- Holds a motor and a rotor shaft in true mesh inside a thin plastic pod, which may flex in a crash.
- Datum: the motor's front face; plus is toward the gears.
- Motor: 20 mm across with flats at 15.5 mm, facing the rotor axis; front boss 6.15 mm; two M2 holes 12.4 mm apart across the arm. About 8 W of heat.
- Rotor axis parallel, 16.2 mm away.
- Two ball bearings, 4 x 8 x 3 mm, outer faces at +3 and -36.4 mm. The 28.5 mm gear starts at +4.5.
- Pod: two 4.5 mm bosses for 2 mm screws, 14.6 mm either side of the motor axis, end at -5.5 and face minus. A ring round the rotor axis, 10.8 mm at its narrowest, spans -33.7 to -36.7, where the pod's wall begins.
- Room: 38 mm across at the motor.
- Loads: rotor lift 2.8 N toward minus, torque 0.05 N m, tooth force 3.6 N.
- 400,000 a year.

If the pod held motor and bearings separately, its flexing would change the 16.2 mm centres. One moulding therefore carries both. Beside a hot motor it must stay stiff, so it is nylon with 30% glass, injection moulded.

A 1.5 mm deck takes the motor's face. An egg-shaped skirt with a 1.3 mm wall runs 7 mm down round the motor and stiffens the deck. From the deck a tube, 10.4 mm near its tip, reaches down into the pod's ring, which steadies its far end.

The bearing seats are 8.1 mm across, with six small ribs that leave about 7.9 mm. The ribs crush as the 8 mm bearing goes in and take up moulding spread. Each seat opens outward, so neither needs a slide, and the bore between them tapers for draft.

Two ears, 36 mm over all, carry the screws. A shallow recess in each centres it on its boss.

CAD program (build123d, mm):

```python
"""Drive frame. The origin is on the rotor's axis, 66 mm to the minus side of the motor's front face; +z is plus, and the motor lies toward -x."""

import math
from build123d import *

WALL = 1.3
DRAFT = 1
PIN_DRAFT = 0.6
LEAD_IN = 0.4
CLEAR_D = 2.3
BOSS_D = 4.5
MODULE = 0.4
PINION_TEETH = 11
GEAR_TEETH = 70
CENTRES = MODULE * (PINION_TEETH + GEAR_TEETH) / 2
MOTOR_D = 20
MOTOR_FLATS = 15.5
MOTOR_BOSS_D = 6.15
MOTOR_HOLES = 12.4
DECK_Z, DECK_T, SKIRT_Z = 66, 1.5, 59
EAR_S, EAR_T, EAR_D = 14.6, 1.5, 6.8
BEARING, CRUSH_RIBS = (4, 8, 3), 6  # MR84ZZ
TUBE_D, TUBE_END_Z, TUBE_HEAD_Z = 10.4, 29.6, 69
UP = (Align.CENTER, Align.CENTER, Align.MIN)


def slope(degrees):
    return math.tan(math.radians(degrees))


def post(d, tip_z, root_z, at=(0, 0), draft=PIN_DRAFT):
    """A boss or core pin that is d across at its tip and grows toward its root."""
    length = abs(root_z - tip_z)
    plane = Plane((*at, tip_z), z_dir=(0, 0, root_z - tip_z))
    return Solid.make_cone(d / 2, d / 2 + length * slope(draft), length, plane)


def spigot(d, tip_z, root_z, at=(0, 0)):
    """A boss with a chamfered tip."""
    neck_z = tip_z + math.copysign(LEAD_IN, root_z - tip_z)
    return post(d - 2 * LEAD_IN, tip_z, neck_z, at, 45) + post(d, neck_z, root_z, at)


def frame_plan(grow):
    """The egg-shaped room round the motor and the bearing tube, about the rotor's axis."""
    big, small = MOTOR_D / 2 + 0.25 + grow, TUBE_D / 2 + 2.3 + grow
    lean = math.asin((big - small) / CENTRES)
    at_motor, at_tube = ((x + r * math.sin(lean), r * math.cos(lean)) for x, r in ((-CENTRES, big), (0, small)))
    with BuildSketch() as plan:
        with BuildLine():
            ThreePointArc(at_motor, (-CENTRES - big, 0), (at_motor[0], -at_motor[1]))
            Line((at_motor[0], -at_motor[1]), (at_tube[0], -at_tube[1]))
            ThreePointArc((at_tube[0], -at_tube[1]), (small, 0), at_tube)
            Line(at_tube, at_motor)
        make_face()
        split(bisect_by=Plane.YZ.offset(-CENTRES - MOTOR_FLATS / 2 - 0.25 - grow))
    return plan.sketch


def frame_hood(grow, top_z):
    with BuildPart() as hood:
        with BuildSketch(Plane.XY.offset(SKIRT_Z)):
            add(frame_plan(grow))
        extrude(amount=top_z - SKIRT_Z, taper=DRAFT)
    return hood.part


ears = [(-CENTRES, k * EAR_S) for k in (-1, 1)]
with BuildPart() as frame:
    add(frame_hood(WALL, DECK_Z + DECK_T))
    with BuildSketch(Plane.XY.offset(SKIRT_Z)):
        with Locations((-CENTRES, 0)):
            SlotCenterToCenter(2 * EAR_S, EAR_D, rotation=90)
    extrude(amount=EAR_T + 0.8)
    add(frame_hood(0, DECK_Z), mode=Mode.SUBTRACT)
    add(spigot(TUBE_D, TUBE_END_Z, DECK_Z))
    with Locations((0, 0, DECK_Z)):
        Cylinder(TUBE_D / 2 + 0.3, TUBE_HEAD_Z - DECK_Z, align=UP)
    add([post(BOSS_D + 0.15, SKIRT_Z + EAR_T, SKIRT_Z + EAR_T + 1, at, 10) for at in ears], mode=Mode.SUBTRACT)
    add(post(6.2, TUBE_HEAD_Z, TUBE_END_Z), mode=Mode.SUBTRACT)
    with BuildSketch(Plane.XY.offset(SKIRT_Z)):
        with Locations(*ears):
            Circle(CLEAR_D / 2)
        with Locations((-CENTRES, 0)):
            Circle(MOTOR_BOSS_D / 2 + 0.02)
            with GridLocations(1, MOTOR_HOLES, 1, 2):
                Circle(1.1)
    extrude(amount=10, mode=Mode.SUBTRACT)
    # seats for two MR84ZZ bearings, each with crush ribs and a lead-in
    for mouth in (Plane.XY.offset(TUBE_END_Z), Plane((0, 0, TUBE_HEAD_Z), z_dir=(0, 0, -1))):
        with BuildSketch(mouth):
            Circle(BEARING[1] / 2 + 0.05)
            with PolarLocations(BEARING[1] / 2 + 0.455, CRUSH_RIBS):
                Circle(0.5, mode=Mode.SUBTRACT)
        extrude(amount=BEARING[2], mode=Mode.SUBTRACT)
        with Locations(mouth):
            Cone(BEARING[1] / 2 + 0.3, BEARING[1] / 2 - 0.1, 0.4, align=UP, mode=Mode.SUBTRACT)

result = frame.part
```
